Please design the grip of a hand screw that holds a shower stool's frame to its seat. The buyer tightens five of them, with wet or weak fingers and no tools, to about 2.5 N·m.

The grip goes on a stainless ISO 4017 M6 bolt with a head 10 mm across flats and 4 mm thick. Measure from the grip's bearing face: the underside of the bolt head lies 7.5 mm behind it, and the shank comes out square through its middle. The face presses on a flat 18 mm washer with a 6.6 mm hole. Just beyond the washer is a 25 mm tube, which the fingers must clear.

The stool stands in warm soapy water. We use 500,000 grips a year, most on 45 mm bolts and some on 75 mm ones.

The grip is PA6-GF30 moulded over the bolt head, so the hexagon takes the torque and nothing can work loose.

A hub 17 mm across and 14 mm deep leaves about 2.5 mm of plastic round the hexagon's corners and behind the head. Two wings span 68 mm. With fingers pushing some 63 mm apart, 2.5 N·m needs about 40 N on each side, which is what I count on from weak fingers. A 40 mm span would be neater, but there the fingers push only some 35 mm apart and need about 70 N: at 40 N they reach only 1.4 N·m, and miss the torque by over 40%.

The wings are 7 mm thick for comfort, but solid they would sink and cool slowly. They are therefore cored from the bearing side, leaving walls of about 2 mm. Their backs slope away to 5 mm behind the bearing face, which gives fingertips room under the tube. The lobes have 3 mm corners, and the sides have 1° of draft. The cores face up in use and can hold a little water, which I accept.

CAD program (CadQuery, mm):

```python
"""Wing head. It bears at z = 0 and hangs below; the wings are cored from the bearing side."""

import math
import cadquery as cq

tan = lambda degrees: math.tan(math.radians(degrees))
SCREW_D = 6
LEAD_IN = 0.6
HUB_D, HUB_H, HUB_EDGE, HUB_BLEND = 17, 14, 1.5, 2
WING_SPAN, WING_T, WING_H, WING_DROP, WING_LOBE_R, WING_WALL, WING_CORE = 68, 7, 14, 5, 3, 2, 10.5  # the span lets weak fingers reach 2.5 N·m
WING_SIDE = [(WING_SPAN / 2 + 1, 0), (WING_SPAN / 2 + 1, -WING_H), (HUB_D - 2, -WING_H), (HUB_D / 2 + 3, 2 - HUB_H)]
STUD_L, STUD_SUNK, HEX_AF, HEX_H = 45, 7.5, 10, 4  # ISO 4017 M6


def stud(length):
    """ISO 4017 hexagon bolt, M6."""
    shank = cq.Workplane("XY").circle(SCREW_D / 2).extrude(-length).edges("<Z").chamfer(LEAD_IN)
    return cq.Workplane("XY").polygon(6, HEX_AF / math.cos(math.pi / 6)).extrude(HEX_H).union(shank)


def make_short_stud():
    return stud(STUD_L)


def wing_slope():
    """All that lies below the wing head's bearing face and the sloping backs of its wings."""
    back = [(HUB_D / 2 + 1, 0), (WING_SPAN / 2, -WING_DROP), (2 * WING_SPAN, -WING_DROP), (2 * WING_SPAN, -2 * WING_SPAN)]
    outline = [(s * x, z) for s in (-1, 1) for x, z in back[::-s]]
    return cq.Workplane("XZ", origin=(0, WING_SPAN, 0)).polyline(outline).close().extrude(2 * WING_SPAN)


slope = wing_slope()
bolt = make_short_stud().rotate((0, 0, 0), (1, 0, 0), 180).translate((0, 0, -STUD_SUNK))

side = [(s * x, z) for s in (1, -1) for x, z in WING_SIDE[::s]]
lobes = cq.Sketch().polygon(side + side[:1]).vertices("<Y").fillet(WING_LOBE_R)
wings = (
    cq.Workplane("XY")
    .slot2D(WING_SPAN, WING_T)
    .extrude(-WING_H, taper=1)
    .intersect(cq.Workplane("XZ", origin=(0, WING_T, 0)).placeSketch(lobes).extrude(2 * WING_T))
)
hub = cq.Workplane(obj=cq.Solid.makeCone(HUB_D / 2 - HUB_H * tan(1), HUB_D / 2, HUB_H, cq.Vector(0, 0, -HUB_H)))
cores = (
    cq.Workplane("XY")
    .rarray((WING_SPAN + HUB_D) / 2 - WING_WALL, 1, 2, 1)
    .slot2D((WING_SPAN - HUB_D) / 2 - WING_WALL, WING_T - 2 * WING_WALL)
    .extrude(-WING_CORE, taper=1)
)

head = wings.union(hub)
# the upright corners between hub and wings
head = (
    head.edges()
    .filter(lambda e: e.BoundingBox().zlen > HUB_H / 2 and abs(e.Center().x) < HUB_D / 2)
    .fillet(HUB_BLEND)
)
# the lower rims of hub and wings
head = head.edges("<Z").edges("not |Y").fillet(HUB_EDGE)
head = head.cut(cores).intersect(slope).cut(bolt)

result = head
```
